After a battery cell has been filled with carbonate electrolyte and first charged, this plug is pushed in from above to shut the fill hole, and it must keep liquid and vapour away while a metal cap is laser welded over it. Measured from the floor of a round well in the aluminium lid, 5.5 mm across, the 3 mm hole runs down 1.5 mm, a plastic cup's floor lies 3.85 mm below, and the cap's dimple comes down to 0.65 mm above. A machine fits 3,000,000 a year; the plug must neither drop through nor creep out before welding, and the cap carries the cell's pressure afterwards.

The plug only has to seal until the cap is welded, but it stays in the electrolyte for good. EPDM stands up well to carbonates, and compression moulding gives the small round shape.

The shank is 3.7 mm in diameter, so the 3 mm hole squeezes it by 0.7/3.7 = 19%. It is straight for 2 mm, longer than the 1.5 mm hole, so full-width rubber springs out below and resists creeping back. A 1 mm taper down to 2 mm diameter lets the plug enter the hole.

Squeezed rubber grows longer, here by about 0.5 mm. The tip then ends some 3.5 mm down, still clear of the cup's floor.

The 4.8 mm head overlaps the hole by 0.9 mm all round and stops the plug falling through. At 0.5 mm thick it stays 0.15 mm below the cap's dimple, so it can't lift the cap off its seat. The mould parts at the head's shoulder, which keeps flash off the sealing shank.

The model, in CadQuery:

```python
"""Fill plug. At its free size; the fill hole squeezes its shank."""

import cadquery as cq

LID_T = 2
FILL_D = 3
PLUG_D, PLUG_HEAD_D, PLUG_HEAD_T, PLUG_TIP = 3.7, 4.8, 0.5, 1

plug = (
    cq.Workplane("XZ")
    .polyline([
        (0, -LID_T - PLUG_TIP), (FILL_D / 3, -LID_T - PLUG_TIP), (PLUG_D / 2, -LID_T), (PLUG_D / 2, 0),
        (PLUG_HEAD_D / 2, 0), (PLUG_HEAD_D / 2, PLUG_HEAD_T), (0, PLUG_HEAD_T),
    ])
    .close()
    .revolve(360, (0, 0, 0), (0, 1, 0))
)

result = plug
```
